Design the barrel of an air cylinder with 80 mm bore, 3,000 a year. It is also the frame, and bolts to a plate at either end. Measured from the rear face, two 82 mm covers stop at 11.5 and 111.5 mm, each sealed on its rim. DIN 472 circlips, 82 x 2.5, lie at 3 to 5.5 and 117.5 to 120 mm. The front cover reaches 123.5 mm and must not stand proud.

Mounting holes lie on a 77 mm square and take M12 screws from each end, or M10 through bolts with sunk socket heads. Two G3/8 ports on one side feed the bore. Their air must enter between 10.2 and 23.4 mm, and between 101.4 and 112.8 mm. Switches need a slot 7 mm wide behind a 5.2 mm mouth. Proof pressure is 15 bar, and landing puts 11.4 kN on a circlip. Room is 110 mm wide and 125 mm high.

The slots, rib and barrel are constant along the length, so an extrusion in 6063-T6 gives them all at once. It is sawn to 124 mm, then bored, tapped, honed and hard anodised, because a seal runs on the bore.

Counterbores of 17.5 mm on the 77 mm pattern need 94.5 mm, so the square is 98 mm. Under the switch grooves the wall is 4 mm along the bore and 3 mm behind the cover seats, where proof pressure gives 1.5 × 41 / 3 = 20.5 MPa of membrane stress. Behind the circlip grooves it falls to 1.3 mm, outside the sealed length.

A rib 59.5 mm from the axis gives the ports depth: 15 mm pockets stop 4.5 mm short of the bore. Holes of 5 mm at 15 and 106.5 mm carry the air through, inside the allowed bands. The mouths and the inner edges of the circlip grooves are bevelled so that the covers' O-rings pass uncut. The corner holes are drilled 10.4 mm, which M12 threads and an M10 bolt can share.

The part in FreeCAD (millimetres):

```python
"""Long body."""

import math
import FreeCAD as App
import Part
from FreeCAD import Vector

DEAD_LENGTH = 49  # body length less stroke
REAR_STEP = 11.5  # rear face to the start of the bore
FRONT_STEP = 12.5  # front face to the end of the bore
SEAT_LEDGE = 1  # the covers stop on this ledge at each end of the bore
BORE_LEAD = (0.5, 2)  # lead-in that opens wider than the seated piston seal: radial, axial
SEAT_LEAD = (0.6, 1.7)  # lead-in at each mouth that opens wider than a cover's seated O-ring: radial, axial
GROOVE_LEAD = (0.6, 1.2)  # the same behind each circlip groove
EDGE = 0.3  # broken edges
LEAD = 0.5  # lead-in chamfers
DIE_RADIUS = 0.4  # corners of the extrusion
PAIR_WIDTH, PAIR_MOUTH, PAIR_UNDERCUT, FIN_WIDTH = 29.6, 25.4, 1.8, 3.2
T_WIDTH, T_MOUTH, T_DEPTH = 7, 5.2, 6
REAR_LIP = 3  # rear face to the circlip
FRONT_PORT = 20  # from the front face
AIR_HOLE_MARGINS = (1, 2.5)  # bore left between an air hole and the cover's ledge: rear, front
CLIP_GROOVE_WIDTH = 2.65

bore, stroke = 80, 75
# extrusion
square, corner, rib_top, rib_width = 98, 5.5, 59.5, 32
relief_width, relief_depth, pair_floor, t_floor, t_angle = 54, 1, 44, 45.3, 28
# corner holes
pattern, counterbore_d, counterbore_depth = 77, 17.5, 12.5
mount_d, mount_drill = 12, 10.4  # M12, the largest 6H core, so that an M10 bolt passes through the corner holes
mount_reach = 30
# ports
port_d, port_drill = 16.66, 15.25  # G3/8
port_depth, port_thread_depth, rear_port, air_hole = 15, 11.5, 18, 5
# circlip, DIN 472
lip, clip_groove = 4, 85.5

length = DEAD_LENGTH + stroke
bore_end = length - FRONT_STEP
half = square / 2
slant = math.radians(t_angle)
# the rib's flank ends where the T-groove opens
rib_foot = (half * math.sin(slant) - T_MOUTH / 2) / math.cos(slant)
# rear and front: z of the end face, the way into the body, and the depths of the circlip and of the ledge
ends = (0, 1, REAR_LIP, REAR_STEP), (length, -1, lip, FRONT_STEP)
ports = rear_port, length - FRONT_PORT
rear_margin, front_margin = (margin + air_hole / 2 for margin in AIR_HOLE_MARGINS)
air_holes = REAR_STEP + rear_margin, bore_end - front_margin


def revolved(*points):
    """A closed outline of (radius, z) points, revolved about z."""
    section = [Vector(radius, 0, z) for radius, z in points]
    return Part.Face(Part.makePolygon(section + section[:1])).revolve(Vector(0, 0, 0), Vector(0, 0, 1), 360)


def extruded(points):
    """A closed outline of (x, y) points, extruded over the length of the body."""
    profile = [Vector(x, y, 0) for x, y in points]
    return Part.Face(Part.makePolygon(profile + profile[:1])).extrude(Vector(0, 0, length))


def turned(points, angle):
    """The (x, y) points, turned about the origin."""
    c, s = math.cos(math.radians(angle)), math.sin(math.radians(angle))
    return [(c * x - s * y, s * x + c * y) for x, y in points]


def rise(edge):
    """Height of a straight edge."""
    return abs(edge.Vertexes[0].Z - edge.Vertexes[-1].Z)


def envelope():
    """The square with its cut corners, and the rib."""
    cut = half - corner
    body = extruded([
        (half, -cut), (half, cut), (cut, half), (-cut, half), (-half, cut), (-half, -cut), (-cut, -half),
        (-rib_foot, -half), (-rib_width / 2, -rib_top), (rib_width / 2, -rib_top), (rib_foot, -half), (cut, -half),
    ])
    return body.makeChamfer(EDGE, [e for e in body.Edges if rise(e) < 0.001])


def outline():
    """The outside of the extrusion."""
    # relief and pair of switch grooves on three sides
    floor, edge = half - relief_depth, relief_width / 2
    undercut = pair_floor + PAIR_UNDERCUT
    half_side = [
        (floor, FIN_WIDTH / 2), (pair_floor, FIN_WIDTH / 2), (pair_floor, PAIR_WIDTH / 2), (undercut, PAIR_WIDTH / 2),
        (undercut, PAIR_MOUTH / 2), (floor, PAIR_MOUTH / 2), (floor, edge - relief_depth), (half, edge), (half, half - corner),
    ]
    side = [(x, -y) for x, y in reversed(half_side)] + half_side
    # T-grooves beside the rib
    neck = t_floor + T_DEPTH
    groove = turned([
        (neck, -T_MOUTH / 2), (neck, -T_WIDTH / 2), (t_floor, -T_WIDTH / 2),
        (t_floor, T_WIDTH / 2), (neck, T_WIDTH / 2), (neck, T_MOUTH / 2),
    ], t_angle - 90)
    groove_end = (half * math.sin(slant) + T_MOUTH / 2) / math.cos(slant)
    half_rib = [(rib_width / 2, -rib_top), (rib_foot, -half)] + groove + [(groove_end, -half), (half - corner, -half)]
    rib = [(-x, y) for x, y in reversed(half_rib)] + half_rib

    body = extruded(side + turned(side, 90) + turned(side, 180) + rib)
    return body.makeFillet(DIE_RADIUS, [e for e in body.Edges if rise(e) > 0.001])


r, seat = bore / 2, bore / 2 + SEAT_LEDGE
part = envelope().common(outline())

# bore, with its lead-in at the front
lead_r, lead_z = BORE_LEAD
part = part.cut(revolved((0, 0), (r, 0), (r, bore_end - lead_z), (r + lead_r, bore_end), (0, bore_end)))

# at each end a cover's seat and circlip groove; the mouth and the groove's unloaded edge are bevelled, so that the O-ring passes uncut
(mouth_r, mouth_z), (bevel_r, bevel_z) = SEAT_LEAD, GROOVE_LEAD
for face, way, clip, step in ends:
    back = clip + CLIP_GROOVE_WIDTH
    steps = [(0, 0), (seat + mouth_r, 0), (seat, mouth_z), (seat, clip), (clip_groove / 2, clip), (clip_groove / 2, back),
             (seat + bevel_r, back), (seat, back + bevel_z), (seat, step), (0, step)]
    part = part.cut(revolved(*[(radius, face + way * depth) for radius, depth in steps]))

# corner holes, counterbored and tapped from both ends
corners = [Vector(x, y, 0) for x in (-pattern / 2, pattern / 2) for y in (-pattern / 2, pattern / 2)]
for place in corners:
    part = part.cut(Part.makeCylinder(mount_drill / 2, length, place))
for face, way, _, _ in ends:
    steps = [(0, 0), (counterbore_d / 2 + EDGE, 0), (counterbore_d / 2, EDGE), (counterbore_d / 2, counterbore_depth),
             (mount_d / 2 + EDGE, counterbore_depth), (mount_d / 2, counterbore_depth + EDGE),
             (mount_d / 2, mount_reach), (0, mount_reach)]
    hole = revolved(*[(radius, face + way * depth) for radius, depth in steps])
    for place in corners:
        part = part.cut(hole.translated(place))

# ports: tapped pockets, each with a small hole into the bore close to its cover
port = revolved((0, 0), (port_d / 2 + LEAD, 0), (port_d / 2, LEAD), (port_d / 2, port_thread_depth),
                (port_drill / 2, port_thread_depth), (port_drill / 2, port_depth), (0, port_depth))
inward = App.Rotation(Vector(1, 0, 0), -90)
for z in ports:
    part = part.cut(port.transformed(App.Placement(Vector(0, -rib_top, z), inward).toMatrix()))
for z in air_holes:
    part = part.cut(Part.makeCylinder(air_hole / 2, rib_top - bore / 4, Vector(0, -rib_top, z), Vector(0, 1, 0)))

result = part.removeSplitter()
Part.show(result)
```
